This is the body of the table axis in a benchtop robot, 300 a year. It lies on a 500 mm long deck and guides a 90 mm long carriage over 300 mm, with 10 kg on top.

Heights are from the deck's top, lengths from its front end.

- Deck: a 94 mm gap runs along its middle. M4 screws come up 51 mm either side of the centre line, at 98 and 394 mm. At the same lengths 6 mm dowels stand on the centre line and end 1 mm below the deck's top.
- Guides: two size 12 profile rails, 54 mm apart, which need a straight edge to lie against.
- Motor: NEMA 23, hanging in the gap at 468 mm, with a 38.1 mm pilot and M4 screws on a 47.14 mm square.
- Belt parts between the rails: up to 36 mm wide. M4 screws hold them from above, 10.5 mm either side of the centre line at 7.5 and 22 mm, and 6 mm either side at 493.5 mm, where 3 mm dowels stand 14.5 mm either side.
- The carriage's arms reach out sideways over the housing, 20 mm up. From 63 mm either side of the centre line they hang down to 14 mm.
- End stops: two, 30 mm left of the centre line (seen from the front) at 36 and 462 mm, each on an M5 screw.
- Home sensor: 32 mm right of the centre line at 40 mm, on two M3 screws 6.5 mm nearer the front. Its lead goes down through the housing.
- End plates: one on each end, on two M4 screws 44.5 mm either side of the centre line and 9.7 mm up.

One constant section does nearly everything here, so the housing is extruded in 6063 and sawn to 500 mm. Only the rail seats with their shoulders and the motor's bore are milled, because an extruded face is not straight enough for rails.

The section is 120 mm wide. A keel 93 mm wide drops 5 mm into the deck's gap, which brings the floor down over the dowels. A 40 mm channel between the rails takes the belt parts. The rails lie on ledges 12 mm thick, against shoulders 1.5 mm high. The same ledges give the motor's M4 screws their thread, as the channel's floor is only 5 mm.

The sides rest on the deck as solid wings 18.5 mm high. That is deep enough for blind M4 threads from below, and leaves 1.5 mm under the carriage's arms. The shoulders are cut away beyond the rails' ends, where stops and sensor need a flat ledge.

CAD program (CadQuery, mm):

```python
"""Y housing, the body of the table axis.

x runs to the rear from the middle of its length, 250 from the deck's front end; y runs to the left;
z runs up from the keel's underside, 5 below the deck's top.
"""

import cadquery as cq

HALF, DEPTH = 320, 500
SIDE_W = 27
INNER = HALF - SIDE_W
STRIP_W = 123
STRIP_L = 492
STRIP_RIB = 57.5
CROSS_Y = (98, STRIP_L - 98)
CHANNEL, FLOOR_T, LEDGE = 20, 5, 12
RAIL_U, RAIL_W, RAIL_PITCH, OVERRUN = 27, 12, 25, 4  # size 12 miniature profile rails
SHOULDER_U, SHOULDER_W, SHOULDER_H = RAIL_U + RAIL_W / 2, 2.5, 1.5  # the rails lie against these
CARRIAGE_L = 90
MOTOR_HOLES = 47.14
MOTOR_PILOT = 38.1
HEEL_S = (20, 31)
HEEL_SCREW = 6
HEEL_PIN = 14.5
LOCK_S = -14
LOCK_U = 10.5
JACK_S = -28.5
SENSOR_U, FORK_S, SENSOR_TAB = 32, 14, 6.5  # home sensor, from the carriage's end
SLEEVE_D, SLEEVE_FLANGE = 6, (9, 2)  # the grommet of its lead
BUFFER_U = 30
BUFFER_H = 10
BUFFER_GAP = 2
END_STOP = (12, 16, 23)
Y_W = 120
KEEL = 5
Y_LOW_SCREW = (44.5, 9.7)
Y_GROOVE = 14  # along the housing's sides

IDLER, MOTOR = -214, 218
MIDDLE = -1  # of the travel
TRAVEL = 300
HOME = -1  # the end that has the sensor

UP = (0, 0, 1)
DOWN = (0, 0, -1)
THREADS = {3: 0.5, 4: 0.7, 5: 0.8}
SLIP, REAM_SHORT = 0.03, 0.6  # the dowels' reamed holes, and the drilled depth that the reamer leaves
POINT = 0.3  # length of a drill's point, in diameters


def drilled(d, depth, way, at, tap=0, thread=0, bore=(), sink=0, ream=0):
    """Cutters for like holes, drilled along way from the mouths at.

    bore is the counterbore's diameter and depth; sink is the countersink's diameter.
    """
    r = (tap or ream or d) / 2
    mouth = bore[0] / 2 if bore else r
    side = [(sink / 2, 0), (mouth, mouth - sink / 2)] if sink else [(mouth, 0)]
    if bore:
        side += [(mouth, -bore[1]), (r, -bore[1])]
    if tap or ream:
        side += [(x, -(thread or depth - REAM_SHORT)) for x in (r, d / 2)]
    profile = [(0, 0), *side, (d / 2, -depth), (0, -depth - POINT * d)]
    cutter = cq.Workplane("XZ").polyline(profile).close().revolve(360, (0, 0, 0), (0, 1, 0)).val()
    back = tuple(-c for c in way)
    return cq.Workplane().newObject([cutter.moved(cq.Plane(origin=p, normal=back).location) for p in at])


def tapped(m, thread, way, at, through=False):
    pitch = THREADS[m]
    thread, spare = (thread + 2 * pitch, 1.6) if through else (thread, 3)
    return drilled(round(m - pitch + 0.01, 1), round(thread + spare * pitch + 0.05, 1), way, at, tap=m, thread=round(thread, 2))


def slipped(d, way, at, wall):
    """Holes that go over dowels."""
    return drilled(d - 0.2, round(wall + 0.5 + REAM_SHORT, 2), way, at, sink=d + 0.8, ream=d + SLIP)


def grid(dx, dy, z=0, x=0, y=0):
    return [(x + i * dx / 2, y + j * dy / 2, z) for i in (-1, 1) for j in (-1, 1)]


Y_BOLT_X = INNER - 1.5 * STRIP_W - STRIP_RIB
RAIL_L = TRAVEL + CARRIAGE_L + 2 * OVERRUN

# half of the section; a corner is (x, y) or (x, y, radius)
Y_WALL = [
    (46.5, 0, 1),
    (46.5, KEEL),
    (Y_W / 2, KEEL, 1),
    (Y_W / 2, Y_GROOVE - 0.6),
    (Y_W / 2 - 1, Y_GROOVE - 0.6),
    (Y_W / 2 - 1, Y_GROOVE + 0.6),
    (Y_W / 2, Y_GROOVE + 0.6),
    (Y_W / 2, 23.5, 1),
    (41.5, 23.5, 1),
    (41.5, LEDGE, 0.5),
    (SHOULDER_U + SHOULDER_W, LEDGE),
    (SHOULDER_U + SHOULDER_W, LEDGE + SHOULDER_H),
    (SHOULDER_U, LEDGE + SHOULDER_H),
    (SHOULDER_U, LEDGE),
    (CHANNEL, LEDGE),
    (CHANNEL, FLOOR_T, 1),
]


def rail_holes():
    count = int(RAIL_L - 10) // RAIL_PITCH + 1
    return [(k - (count - 1) / 2) * RAIL_PITCH for k in range(count)]


def travel_end(way):
    """Where the carriage's end stands at that end of the travel."""
    return MIDDLE + way * (TRAVEL + CARRIAGE_L) / 2


def long_edges(body, radius):
    """The edges along the housing that have that radius."""
    places = [c[:2] for c in Y_WALL if c[2:] == (radius,)]
    return body.edges("|X").filter(lambda e: (round(abs(e.Center().y), 3), round(e.Center().z, 3)) in places)


HEEL_MID = sum(HEEL_S) / 2
s, u = travel_end(HOME) + HOME * FORK_S, HOME * SENSOR_U
holes = {
    "rails": tapped(3, 7.5, DOWN, [(MIDDLE + x, i * RAIL_U, LEDGE) for i in (-1, 1) for x in rail_holes()]),
    "pilot": drilled(MOTOR_PILOT + 0.1, FLOOR_T + 1, UP, [(MOTOR, 0, 0)], sink=MOTOR_PILOT + 1.1),
    "motor": tapped(4, LEDGE, DOWN, grid(MOTOR_HOLES, MOTOR_HOLES, LEDGE, MOTOR), through=True),
    "bracket": tapped(4, FLOOR_T, DOWN, [(MOTOR + HEEL_MID, i * HEEL_SCREW, FLOOR_T) for i in (-1, 1)], through=True),
    "bracket pins": slipped(3, DOWN, [(MOTOR + HEEL_MID, i * HEEL_PIN, FLOOR_T) for i in (-1, 1)], FLOOR_T),
    "slide": tapped(4, FLOOR_T, DOWN, [(IDLER + LOCK_S, i * LOCK_U, FLOOR_T) for i in (-1, 1)], through=True),
    "jack": tapped(4, FLOOR_T, DOWN, [(IDLER + JACK_S, i * LOCK_U, FLOOR_T) for i in (-1, 1)], through=True),
    "stops": tapped(5, LEDGE, DOWN, [(travel_end(i) + i * (BUFFER_H + BUFFER_GAP + END_STOP[0] / 2), -HOME * BUFFER_U, LEDGE) for i in (-1, 1)], through=True),
    "sensor": tapped(3, 6, DOWN, [(s + HOME * SENSOR_TAB, u + i * 3.5, LEDGE) for i in (-1, 1)]),
    "lead": drilled(SLEEVE_D, LEDGE + 0.5, DOWN, [(s, u, LEDGE)], bore=SLEEVE_FLANGE),
    "deck": tapped(4, 12.5, UP, [(y - DEPTH / 2, i * Y_BOLT_X, KEEL) for y in CROSS_Y for i in (-1, 1)]),
    "pins": slipped(6, UP, [(y - DEPTH / 2, 0, 0) for y in CROSS_Y], FLOOR_T),
}
for name, way in (("near", 1), ("far", -1)):
    holes[name] = tapped(4, 10, (way, 0, 0), [(-way * DEPTH / 2, i * Y_LOW_SCREW[0], Y_LOW_SCREW[1] + KEEL) for i in (-1, 1)])

section = [c[:2] for c in Y_WALL] + [(-c[0], c[1]) for c in reversed(Y_WALL)]
housing = cq.Workplane("YZ", origin=(-DEPTH / 2, 0, 0)).polyline(section).close().extrude(DEPTH)
for radius in (1, 0.5):
    housing = long_edges(housing, radius).fillet(radius)

# the shoulders end with the rails
housing = housing.cut(
    cq.Workplane("XY", origin=(MIDDLE, 0, LEDGE))
    .rarray(RAIL_L + DEPTH, 1, 2, 1)
    .box(DEPTH, 2 * (SHOULDER_U + SHOULDER_W) + 2, SHOULDER_H + 1, centered=(True, True, False))
)

for cutters in holes.values():
    housing = housing.cut(cutters)

result = housing
```
